Background: on a strap-on running-blade frame, the calf support is clamped to an upright post by one screw. This spacer sits between the two.

- It bridges 16 mm, from the post's flat front face (30 mm wide) to the back of a flat rail 28 mm wide, which has an upright slot 8.4 mm wide for the screw and pin below.
- An M8 screw passes through and pulls 12.5 kN.
- A 4 mm pin, 8 mm above the screw, runs from the post through the spacer to a nut beyond the rail. The spacer must hold the pin.
- The calf pushes 500 N fore and aft, up to 47 mm above the screw. The joint must not open.
- The rail slides on its front face when the screw is loosened.
- Sweat and damp. Quantity: 40 a year.

The calf's push gives 500 N × 47 mm = 23.5 Nm at the joint. The rail's slot and the edge chamfers take part of the contact. Where the slot runs right across, what is left of a 24 mm round face stays shut up to about 12.5 kN × 2.4 mm = 30 Nm, about a quarter more than it needs, and it still fits on the post's flat.

At the cuff's highest setting, the one with the 47 mm, the part as drawn misses the need. There the slot ends just under the screw, and the rail bears below it too. The middle of the contact then lies 1.6 mm below the screw, and a push to the rear starts to open the lower edge at about 12.5 kN × 1.4 mm = 18 Nm. The spacer's front face must get an upright groove, 8.4 mm wide and 0.5 mm deep, right across it through the bore and the pin's hole. That takes away the extra contact, and the 30 Nm then holds at every setting.

The clamp force over that contact, some 225 mm², is about 55 MPa. Aluminium holds that without creeping, where a plastic spacer would slowly let the screw go slack.

The pin's hole is 4 mm, so the grooved pin presses in and stays. It leaves 1.8 mm of metal to the bore and 2 mm to the rim. The part is turned from 6061-T6 bar with 0.5 mm chamfers, the pin's hole is drilled in a jig, and it is anodised.

CAD program (CadQuery, mm):

```python
"""Standoff. z = 0 bears on the post's front face; x runs up the post."""

import cadquery as cq

M4, M5, M6, M8 = 4, 5, 6, 8
CLEAR = {M4: 4.5, M5: 5.5, M6: 6.6, M8: 8.4}  # clearance holes
END_CHAMFER = 0.5
PIN_D = 4
PIN_UP = 8
STANDOFF_D, STANDOFF_L = 24, 16  # the screw's 12.5 kN on stand-off, rail and nut keep them shut to 30 Nm, but only to 18 at the cuff's highest setting

standoff = (
    cq.Workplane("XY")
    .circle(STANDOFF_D / 2)
    .extrude(STANDOFF_L)
    .edges("%CIRCLE")
    .chamfer(END_CHAMFER)
)
standoff = standoff.cut(cq.Workplane("XY").circle(CLEAR[M8] / 2).extrude(STANDOFF_L))
standoff = standoff.cut(
    cq.Workplane("XY").center(PIN_UP, 0).circle(PIN_D / 2).extrude(STANDOFF_L)
)

result = standoff
```
